This panel closes the rear end of a line robot's body, 120 mm wide and 231 mm high, and lets its warm air out while keeping falling rain off. Measure from the centreline and the body's underside. M3 nuts wait behind it at ±47.5 (heights 12, 84, 156) and at ±26 (heights 9.5, 79, 218.5). A split grommet for a 21 × 8.5 mm slot, at height 226, passes three leads to a moving arm.

The panel also carries an M12 main switch, an M8 charging socket and an M12 stop button with a 22 mm cap. The arm sweeps past the upper half. Its rubber stops land 44 to 60 mm from the centreline, at heights 168 and 218, with up to 1 kN a side. A 6 mm rod joins the stops, and lies 3.5 mm off the panel when they land. At height 218 the edges of the body's 2.28 mm side plates back the panel, flush with its own edges. At 168 the plates' 20 mm flanges back it, which are turned inward and end at that height. Ten are needed a year.

Ventilation, rain and three controls have to share one plate. I laser-cut it from 1.52 mm 5052 sheet and bend three louvres out of it, so there are no separate covers to fit. Each louvre is 64 mm wide, hangs from its upper edge and stands out at 38°, so rain falling on it runs off in front of the opening.

The stop button sits at height 27.5, below the lowest louvre and away from the arm. Main switch and charging socket sit at height 125, 26 mm either side of the middle, in the solid strip between two louvres. The edge strips where the arm's stops land stay plain, without screw heads or openings.

The panel is 233 mm high, which leaves 2.7 mm of metal above the grommet's slot. Twelve 3.4 mm holes take the M3 screws. These need button heads, 1.65 mm high: the top pair lies right under the stops' rod, and leaves 1.85 mm for the rubber to give. Cap heads would leave only 0.5 mm.

The model, in build123d:

```python
"""Rear panel: x across from the centreline, y up from the body's underside, z outward from the panel's inner face."""

import math
from build123d import *

THIN = 1.52
THICK = 4.76
CLEAR = {2: 2.2, 2.5: 2.7, 3: 3.4, 4: 4.5}
BOX_H = 231
PANEL_H = 233
BOX_Y = 60
FLANGE_Y = 47.5
END_NUT_Z = (12, 84, 156)
LIP_NUT_Y = 26
LIP_NUT = 9.5
TOP_LIP_NUT = 12.5
LOUVRE_Z, LOUVRE_LONG, LOUVRE_ANGLE = (56, 108, 160), 15, 38
LOUVRE_WIDE, LOUVRE_GAP = 64, 1.6
GROMMET_Z = 226
GROMMET_HOLE = (21, 8.5)
SWITCH_Z, SWITCH_Y, SWITCH_D, JACK_D = 125, 26, 12, 8
STOP_BUTTON_Z = 27.5
CASE_Z, LID_POST = 65, 22
CASE_H = LID_POST + THIN
ROOF_Z = CASE_Z + CASE_H
CUT = Mode.SUBTRACT


def face(origin=(0, 0, 0), z=(0, 0, 1), x=(1, 0, 0)):
    return Plane(origin, x_dir=x, z_dir=z)


def holes(points, d, plane=Plane.XY, depth=THICK):
    with Locations(plane), Locations(*points):
        Hole(d / 2, depth)


def slot(point, size, depth):
    with BuildSketch() as sketch:
        with Locations(point):
            SlotOverall(max(size), min(size), rotation=90 * (size[1] > size[0]))
    extrude(sketch.sketch, depth, both=True, mode=CUT)


def bend(start, run, up, length, t, angle, leg, radius=None):
    """A bend and its leg. It starts at `start`, on the face that becomes the outside of the bend, where the sheet runs along `run`, and turns toward `up`."""
    a, inner = math.radians(angle), radius or t
    outer = inner + t
    on = lambda r, turn, out=0: (r * math.sin(turn) + out * math.cos(turn), outer - r * math.cos(turn) + out * math.sin(turn))
    with BuildSketch(face(start, Vector(run).cross(Vector(up)), run)) as sketch:
        with BuildLine():
            ThreePointArc(on(outer, 0), on(outer, a / 2), on(outer, a))
            Polyline(on(outer, a), on(outer, a, leg), on(inner, a, leg), on(inner, a))
            ThreePointArc(on(inner, a), on(inner, a / 2), on(inner, 0))
            Line(on(inner, 0), on(outer, 0))
        make_face()
    extrude(sketch.sketch, length / 2, both=True)


PANEL_SCREWS = {
    "truss": [(y, z) for z in END_NUT_Z for y in (-FLANGE_Y, FLANGE_Y)],
    "floor": [(y, LIP_NUT) for y in (-LIP_NUT_Y, LIP_NUT_Y)],
    "case": [(y, ROOF_Z - LIP_NUT) for y in (-LIP_NUT_Y, LIP_NUT_Y)],
    "top": [(y, BOX_H - TOP_LIP_NUT) for y in (-LIP_NUT_Y, LIP_NUT_Y)],
}
openings = [([(-SWITCH_Y, SWITCH_Z), (0, STOP_BUTTON_Z)], SWITCH_D + 0.2), ([(SWITCH_Y, SWITCH_Z)], JACK_D + 0.2)]

opening = LOUVRE_LONG + math.radians(LOUVRE_ANGLE) * 1.4 * THIN + LOUVRE_GAP
with BuildPart() as part:
    with BuildSketch():
        with Locations((0, PANEL_H / 2)):
            RectangleRounded(2 * BOX_Y, PANEL_H, 1.5)
        with Locations(*[(0, z - (opening - THIN) / 2) for z in LOUVRE_Z]):
            RectangleRounded(LOUVRE_WIDE + 2 * LOUVRE_GAP, opening + THIN, 0.7, mode=CUT)
        with Locations(*[(0, z + THIN) for z in LOUVRE_Z]):
            Rectangle(LOUVRE_WIDE, 2 * THIN)
    extrude(amount=THIN)
    for z in LOUVRE_Z:
        bend((0, z, 0), (0, -1, 0), (0, 0, 1), LOUVRE_WIDE, THIN, LOUVRE_ANGLE, LOUVRE_LONG)
    holes(sum(PANEL_SCREWS.values(), []), CLEAR[3])
    slot((0, GROMMET_Z), GROMMET_HOLE, THIN)
    for points, d in openings:
        holes(points, d)

result = part.part
```
